A crossed roller bearing's outer ring, 78 mm across and 6 mm wide, lies in a pocket of 78.01 mm bore. Below it the pocket's floor reaches in to 74 mm. When the clamping ring above is seated, its shoulder stands nominally 6.28 mm over that floor, but bearing and pocket vary by some hundredths. A spacer under the bearing has to make up the difference, so that the ring is nipped by 0.02 mm every time. It sits in grease and doesn't move. One goes into each of 1,000 joints a year.

Nominally the spacer is 6.28 + 0.02 − 6 = 0.30 mm thick. Holding both pocket and bearing to a hundredth would cost more than choosing a ring at assembly, so I make it in steps of 0.01 mm and pick one for each joint.

Hard spring-steel strip stays flat and doesn't bed in under the clamp. The ring is cut by laser and ground on both faces to its step. More than 1,000 are needed, to keep every step in stock.

The bore is 74 mm, so the ring bears right up to the inner edge of the pocket's floor. The outside is 77.6 mm. It needs no fit to centre it, but left to slide it could touch the wall and ride up on the pocket's corner. So it is laid in grease with its bore flush with the floor's inner edge, and the 0.2 mm all round then keeps it off that corner.

CAD program (FreeCAD, mm):

```python
"""Outer shim."""

import FreeCAD as App
import Part
from FreeCAD import Vector

FLANGE_LIP_D = 74
MAIN_D = 78
MAIN_SHIM_T, MAIN_SHIM_PLAY = 0.3, 0.4  # ground in steps of 0.01 and chosen to suit bearing and pocket

bore = FLANGE_LIP_D
d = MAIN_D - MAIN_SHIM_PLAY
thickness = MAIN_SHIM_T

ring = Part.makeCylinder(d / 2, thickness).cut(Part.makeCylinder(bore / 2, thickness))

result = ring
Part.show(result)
```
